Design the removable stop that keeps an 11 kg battery from sliding out of the rear of a mobile robot. From a datum under the pack's middle, at the level of its underside, the pack ends at y = 120. A foam pad, 112 mm wide and 30 mm high, is centred 28 mm up between pack and stop, and should be squeezed to 4 mm. The pack's handle sticks out from 70 mm upward, with its plugs above that, and all must stay free. Two M5 threads lie below the datum plane at x ±12, y = 143. Van knocks of 2 g push the pack against the stop with 216 N. The yearly need is 150.

This is a plain angle, laser-cut and bent from 1.9 mm galvanised sheet. Its upright begins at y = 124, which leaves the pad its 4 mm. It is 120 mm wide and 46 mm high, so it backs the whole pad, whose top is at 43 mm, and ends 24 mm below the handle. The upper corners are rounded to 5 mm, since hands reach past them.

The foot points away from the pack and ends at y = 150. Its two 5.5 mm holes are reached under the handle with a short key, and two screws free the battery.

The 216 N act 28 mm up, which gives 6.0 N m. The weakest section is the foot across its holes, 109 × 1.9 mm, with a modulus of 66 mm³. That makes about 92 MPa on average. The screws sit close together, so the peak beside them is higher, and is to be tested.

CAD program (build123d, mm):

```python
"""Battery strap. With the rear skirt and this off, the battery is drawn out by its handle."""

from build123d import *

SHEET = 1.9
SHEET_BEND = 2
CLEAR = {3: 3.4, 4: 4.5, 5: 5.5, 6: 6.6, 8: 9}  # clearance holes
BATTERY = (160, 240, 132)
PAD_SQUEEZED = 4
STRAP_FACE = BATTERY[1] / 2 + PAD_SQUEEZED  # from the battery's middle
STRAP_W, STRAP_H, STRAP_FOOT, STRAP_X, STRAP_Y = 120, 46, 26, 12, 143
SIDES = (1, -1)


def parallel(points, by):
    """An open polyline moved to its left, with mitred corners."""
    normals = [Vector(a[1] - b[1], b[0] - a[0]).normalized() for a, b in zip(points, points[1:])]
    moves = [(m + n) / (1 + m.dot(n)) * by for m, n in zip(normals[:1] + normals, normals + normals[-1:])]
    return [(p[0] + move.X, p[1] + move.Y) for p, move in zip(points, moves)]


def folded(middle, thickness, radius, plane=Plane.XZ):
    """The section of a bent sheet about its middle line."""
    left, right = parallel(middle, thickness / 2), parallel(middle, -thickness / 2)
    with BuildSketch(plane) as section:
        Polygon(*right, *left[::-1], align=None)
        for k in range(1, len(middle) - 1):
            a, b, c = (Vector(p) for p in middle[k - 1:k + 2])
            inner, outer = (left, right) if (b - a).cross(c - b).Z > 0 else (right, left)
            for point, size in ((inner[k], radius), (outer[k], radius + thickness)):
                fillet(section.vertices().sort_by_distance(Vector(point))[0], size)
    return section.sketch


def holes(pattern, plane=Plane.XY):
    """Round holes from (diameter, places) pairs."""
    with BuildSketch(plane) as circles:
        for d, places in pattern:
            with Locations(*places):
                Circle(d / 2)
    return circles.sketch


j = 1
width = STRAP_W
height = STRAP_H
thickness = SHEET
radius = SHEET_BEND

upright = j * (STRAP_FACE + thickness / 2)
with BuildPart() as stop:
    extrude(folded([(j * (STRAP_FACE + STRAP_FOOT), thickness / 2), (upright, thickness / 2), (upright, height)], thickness, radius, Plane.YZ), amount=width / 2, both=True)
    fillet(stop.edges().filter_by(Axis.Y).group_by(Axis.Z)[-1], 5)
    extrude(holes([(CLEAR[5], [(i * STRAP_X, j * STRAP_Y) for i in SIDES])]), amount=thickness, mode=Mode.SUBTRACT)

result = stop.part
```
